The lower of a clock's two dials is also the plate that carries everything behind the glass: the movement with its cell, and the upper dial, under 0.2 kg in all.

From the clock's axis:
- Four M3 threaded posts on a 183 mm circle, at 45 degrees, hold it from the front.
- The movement's threaded bush, 7.9 mm across, stands 5 mm out of its housing. A rubber washer, 1.2 mm when fitted, lies behind the dial. A 0.5 mm washer and a 2 mm nut lie in front.
- The upper dial is held by two M3 screws, 45 mm to each side. Its window is 78 mm across.
- Foam of 171 mm outside diameter is stuck on the front.
- The case is 201 mm square inside.

Through the window, a seconds hand 38 mm long must be readable against a mark every ten seconds. Indoors; 2,000 a year.

The bush limits the thickness: 5 mm less 1.2, 0.5 and 2 leaves 1.3 mm. I take 1 mm aluminium 5052-H32, cut by laser, engraved and painted.

The disc is 196 mm across. That leaves 4.8 mm of metal outside the post holes and 2.5 mm to the case at the nearest points. It also backs the whole foam ring.

The centre hole is 8.2 mm for the 7.9 mm bush. All six screw holes are 3.4 mm, so that the posts and the upper dial can be lined up.

Six marks, 6 mm long and 1.2 mm wide, lie on a 73 mm circle, from 5 seconds on. They are vees, because a vee still shows under one colour of paint. At 0.58 mm deep they leave 0.42 mm of metal. Their outer ends run 0.5 mm under the upper dial, so they finish cleanly at the window's edge, and the seconds hand ends over them.

The part in FreeCAD (millimetres):

```python
"""Inner dial."""

import math

import FreeCAD as App
import Part
from FreeCAD import Vector

inner_dial_t = 1
standoff_circle = 183  # four clinch standoffs in the case front carry the dials
inner_dial_d = 196
bush_hole = 8.2
dial_screw_pitch = 90
m3_clear = 3.4
tick_floor = 0.04
seconds_circle, seconds_tick = 73, (6, 1.2)
seconds_ticks = 6


def make_ring(outer, bore, thickness):
    """The plain disc with its centre hole."""
    disc = Part.makeCylinder(outer / 2, thickness)
    return disc.cut(Part.makeCylinder(bore / 2, thickness))


def make_tick(length, width, floor):
    """A V-shaped groove cutter with 45 degree sides, its wide face up at z = 0."""
    depth = (width - floor) / 2
    x, z = length / 2, width / 2
    tick = Part.makeWedge(
        -x, 0, -z, -z + depth, -x + depth,
        x, depth, z, z - depth, x - depth,
    )
    # the wedge narrows along +Y; turn it to narrow downwards
    return tick.rotated(Vector(0, 0, 0), Vector(1, 0, 0), -90)


hole_points = [Vector(x, 0, 0) for x in (-dial_screw_pitch / 2, dial_screw_pitch / 2)]
for i in range(4):
    a = math.radians(45 + 90 * i)
    hole_points.append(Vector(math.cos(a), math.sin(a), 0) * (standoff_circle / 2))

cutters = [Part.makeCylinder(m3_clear / 2, inner_dial_t, p) for p in hole_points]

tick = make_tick(*seconds_tick, tick_floor)
tick.translate(Vector(seconds_circle / 2, 0, inner_dial_t))
for i in range(seconds_ticks):
    cutters.append(tick.rotated(Vector(0, 0, 0), Vector(0, 0, 1), i * 360 / seconds_ticks))

dial = make_ring(inner_dial_d, bush_hole, inner_dial_t).cut(cutters)

result = dial
Part.show(result)
```
